For the upper mount of an ATV shock absorber we need the flexible piece between sleeve and eye, 60,000 a year.

The steel sleeve inside is 14 mm across and 40 mm long, and is clamped between two bracket faces. The steel eye outside is 35 mm long, centred on the sleeve, with a 23 mm bore. Its mouths are chamfered by 1.2 mm. A ridge 4 mm wide runs round the middle of the bore and narrows it to 22 mm.

The eye swings 10 degrees either way about the sleeve. It carries 1,000 N at rest and 5,700 N at full bump, across the sleeve. Nobody will ever grease it. It must not creep out of the eye or rub on the brackets. Mud, water, and cold down to minus 40 °C.

Natural rubber, vulcanised to the sleeve, takes the swing by twisting, so nothing slides and nothing needs grease. It is thinnest inside the ridge, at 4 mm. There 10 degrees shears it by 2 × 0.175 / (1 − 7² / 11²) = 59% at the sleeve.

The rubber is moulded 24 mm across and pressed into the 23 mm bore. That 0.5 mm of squeeze a side grips the eye, and the ridge bites into the middle. At each end the rubber flares to 25.4 mm and, once pressed in, fills the chamfered mouth, which also resists creep.

A 17 mm collar of rubber covers the sleeve beyond the flare and stops 0.5 mm short of each end. Because of the flares, the mould parts along the axis.

Each end face is moulded 2.5 mm inside the eye, 15 mm from the middle, to keep the rubber off the brackets. With faces flush with the eye, the squeeze and the ridge would displace about 1,370 mm³ of it, and rubber hardly compresses, so half would come out at each end. Over the 280 mm² between collar and mouth that is a bulge of 2.4 mm on average, and more at its crown, in a gap of 2.5 mm.

With the faces moved in, about 650 mm³ comes out at each end. Some 525 mm³ of that fills the eye, and the other 125 mm³ stands about 0.4 mm proud of it. Measured from the moulded face, that is a bulge of 2.9 mm on average. A crown half as high again, 4.4 mm, still clears the bracket by 0.6 mm.

Pressure on the sleeve is 1,000 / (14 × 35) = 2 MPa at rest, but 11.6 MPa at full bump. That peak is high for rubber, and its life is to be tested. It also squeezes the loaded side further out for a moment, so the test must look for rubbing on the brackets too.

CAD program (OpenSCAD, mm):

```openscad
// Rod bush. Rubber moulded short and flared, to fill the eye's mouths once pressed in, with a collar round each end of its sleeve.

$fn = 96;

SLEEVE_D = 14;
ROD_SLEEVE_L = 40;
ROD_EYE_BORE = 23;
ROD_EYE_L = 35;
ROD_EYE_LEAD = 1.2;
BUSH_NECK_D = 17;
BUSH_SETBACK = 0.5;
ROD_BUSH_SQUEEZE = 0.5;
ROD_BUSH_RECESS = 2.5;  // room at each end for the rubber that pressing in displaces

face = ROD_EYE_L / 2 - ROD_BUSH_RECESS;
end = ROD_SLEEVE_L / 2 - BUSH_SETBACK;
r = ROD_EYE_BORE / 2 + ROD_BUSH_SQUEEZE;
neck = BUSH_NECK_D / 2;

function arc(centre, radius, from, to, steps = $fn / 4) = [
    for (i = [0 : steps])
        let (a = from + (to - from) * i / steps)
        centre + radius * [cos(a), sin(a)]
];

module half_profile() {
    polygon(concat(
        [
            [SLEEVE_D / 2, 0],
            [r, 0],
            [r, face - ROD_EYE_LEAD],
            [ROD_EYE_BORE / 2 + ROD_EYE_LEAD, face]
        ],
        arc([neck + BUSH_SETBACK, face + BUSH_SETBACK], BUSH_SETBACK, 270, 180),
        arc([neck - BUSH_SETBACK, end - BUSH_SETBACK], BUSH_SETBACK, 0, 90),
        [[SLEEVE_D / 2, end]]
    ));
}

rotate_extrude()
    union() {
        half_profile();
        mirror([0, 1]) half_profile();
    }
```
